All three folding legs of a drone hang from one ring on its 84 mm column, and the ring must come off downward by hand, without tools; a hundred a year. Taking the column's axis and the height of the leg pivots as datums, the pivots lie 53.5 mm out at 69, 189 and 309 degrees, each with a leg 10 mm wide over its washers on a pin with a 5 mm shank and an 8 mm head, made for 18 mm over the cheeks; the spread leg's heel bears on a face 46 mm from the axis, 8.5 to 14 mm up. Two screw heads, 7 mm across, stand out of the column at 165 and 350 degrees, 6 mm up, to locate the ring; each foot pushes up with 95 N, 188 mm from the axis, and a shelf leaves 16 mm of height above the pivots.

A foot's 95 N acts 135 mm outside its pivot and makes 12.8 N m. The heel returns it with a lever of about 11 mm, so the ring sees some 1.1 kN at each leg. That calls for 7075, milled on a carrier.

The band is 12 mm high and 3.9 mm thick. Only the three clevises rise to 14 mm above the pivots, to give the heel its lever, and the column backs the face it presses on. Each slot is 10.2 mm wide, so the cheeks don't pinch the leg.

The band is split between two legs, and a thumb screw through a pair of ears closes it. The bore is relieved by 0.3 mm at the split, so the ends can spring and hold the screw's tension.

Notches in the top edge seat under the column's screw heads. Landing thrust goes into those heads, so the clamp needn't resist it. They are 185 degrees apart, so the ring fits only one way round.

The part in CadQuery (millimetres):

```python
"""Leg collar."""

from math import cos, hypot, radians, sin
import cadquery as cq

LEG_STATIONS = (69, 189, 309)
M4_CLEAR = 4.5
PIVOT_D = 5
SIDE_PLAY = 0.2
PIN_HEAD = 8
COLUMN_D = 84
CAP_EDGE = 0.8
COLLAR_H = 12
COLLAR_D = 92
COLLAR_BORE = COLUMN_D + 0.2
COLLAR_STOPS, STOP_NOTCH = (165, 350), (7.2, 3.5)  # two screw heads set the collar's height and angle, and take the landing's thrust
LEG_PIVOT_R, CLEVIS_END, CLEVIS_W, CLEVIS_FLOOR, CLEVIS_TOP = 53.5, 60, 18, 46, 14
CLEVIS_CORNERS = (1.5, 3)  # above and below the pivot
TANG_T = 7
LEG_WASHER = (10, 5.1, 1.5)
TANG_FACE = TANG_T / 2 + LEG_WASHER[2]
SPLIT_AT, SPLIT_W, EAR_W, EAR_END, EAR_SCREW_R = 129, 3, 16, 58.5, 54
RELIEF_D, RELIEF_DEPTH = 68, 0.3  # in the bore at the split: the band's ends stand free and spring, so that it still grips when warm
RELIEF_AT = (COLLAR_BORE - RELIEF_D) / 2 + RELIEF_DEPTH


def polar(radius, angle):
    return radius * cos(radians(angle)), radius * sin(radians(angle))


def turned(body, angle):
    return body.rotate((0, 0, 0), (0, 0, 1), angle)


def arm(end, width, bottom, top):
    return (
        cq.Workplane("XY", origin=(0, 0, bottom))
        .box(end, width, top - bottom, centered=(False, True, False))
        .edges("|Z and >X")
        .fillet(0.8)
    )


def clevis_room(corner, bottom, top):
    """A slot for a leg, open outward; the leg's play lies on the side of its pin's head."""
    return (
        cq.Workplane("XY", origin=(CLEVIS_FLOOR, -TANG_FACE, bottom))
        .box(CLEVIS_END - CLEVIS_FLOOR + 8, 2 * TANG_FACE + SIDE_PLAY, top - bottom, centered=False)
        .edges("|Z")
        .fillet(corner)
    )


collar = cq.Workplane("XY", origin=(0, 0, -COLLAR_H / 2)).circle(COLLAR_D / 2).extrude(COLLAR_H)
for angle, end, width in [(a, CLEVIS_END, CLEVIS_W) for a in LEG_STATIONS] + [(SPLIT_AT, EAR_END, EAR_W)]:
    collar = collar.union(turned(arm(end, width, -COLLAR_H / 2, COLLAR_H / 2), angle))
collar = (
    collar.edges("|Z")
    .filter(lambda e: hypot(e.Center().x, e.Center().y) < COLLAR_D / 2 + 0.1 and abs(e.Center().y) > 0.1)
    .fillet(3.2)
)

# each clevis rises above the band, to give the heel a long lever
for angle in LEG_STATIONS:
    collar = collar.union(turned(arm(CLEVIS_END, CLEVIS_W, 0, CLEVIS_TOP), angle))

below = cq.Workplane("XY", origin=(0, 0, -COLLAR_H))
collar = collar.cut(below.circle(COLLAR_BORE / 2).extrude(COLLAR_H + 2 * CLEVIS_TOP))
collar = collar.cut(below.center(*polar(RELIEF_AT, SPLIT_AT)).circle(RELIEF_D / 2).extrude(COLLAR_H + 2 * CLEVIS_TOP))
bore_edge = cq.Solid.makeCone(
    COLLAR_BORE / 2, COLLAR_BORE / 2 + CAP_EDGE, CAP_EDGE, pnt=cq.Vector(0, 0, CLEVIS_TOP - CAP_EDGE)
)
collar = collar.cut(cq.Workplane(obj=bore_edge))

upper_room = clevis_room(CLEVIS_CORNERS[0], 0, CLEVIS_TOP)
lower_room = clevis_room(CLEVIS_CORNERS[1], -COLLAR_H, 0)
pin_side = cq.Workplane("XZ", origin=(LEG_PIVOT_R, CLEVIS_W / 2, 0))
pin_hole = pin_side.circle(PIVOT_D / 2).extrude(CLEVIS_W)
pin_head = pin_side.circle(PIN_HEAD / 2).extrude(CLEVIS_W / 2)
for angle in LEG_STATIONS:
    for tool in (upper_room, lower_room, pin_hole, pin_head):
        collar = collar.cut(turned(tool, angle))

split = cq.Workplane("XY").box(COLLAR_D, SPLIT_W, COLLAR_H, centered=(False, True, True))
ear_thread = cq.Workplane("XZ", origin=(EAR_SCREW_R, EAR_W / 2, 0)).circle(2).extrude(EAR_W)
ear_clearance = cq.Workplane("XZ", origin=(EAR_SCREW_R, 0, 0)).circle(M4_CLEAR / 2).extrude(EAR_W / 2)
for tool in (split, ear_thread, ear_clearance):
    collar = collar.cut(turned(tool, SPLIT_AT))

notch = cq.Workplane("XY", origin=(0, 0, COLLAR_H / 2)).box(
    COLLAR_D, STOP_NOTCH[0], 2 * STOP_NOTCH[1], centered=(False, True, True)
)
for angle in COLLAR_STOPS:
    collar = collar.cut(turned(notch, angle))

result = collar
```
